Cartons of 6 kg are lifted by friction alone, squeezed between a padded plate and a flat aluminium shoe. We need the facing for the shoe. The shoe is 196 mm wide and 50 mm high, and only its lowest 26 mm overlap the carton, along the carton's top edge, where the closed flaps back the card. The carton is 210 mm wide. Normal squeeze is 245 N, and 589 N if the regulator is set to full pressure. Card dust is everywhere and the facing wears, so fitters will replace it. Four per gripper, 3,200 a year plus spares.

Grip comes first, so the facing is natural rubber, which holds well on card. With friction of 0.6, to be tested, on both sides, 245 N holds 294 N against the carton's 59 N.

The pad fills the overlap: 26 mm high, and 190 mm wide so that it stays 3 mm inside each end of the shoe. Over that area the normal squeeze is only 0.05 MPa and the full one 0.12 MPa, which spares the card's edge.

It is a flat strip, 4 mm thick, with 4 mm corner radii that give a peeling edge no sharp corner to start from. A steel-rule die cuts it from sheet in one stroke, which keeps a wearing part cheap.

The part in FreeCAD (millimetres):

```python
"""Shoe pad."""

import FreeCAD as App
import Part
from FreeCAD import Vector

SHOE_PAD = (190, 26, 4)
CORNER_RADIUS = 4

width, height, thickness = SHOE_PAD
pad = Part.makeBox(width, height, thickness, Vector(-width / 2, -height / 2, 0))
corners = [e for e in pad.Edges if e.BoundBox.ZLength > thickness / 2]

result = pad.makeFillet(CORNER_RADIUS, corners)
Part.show(result)
```
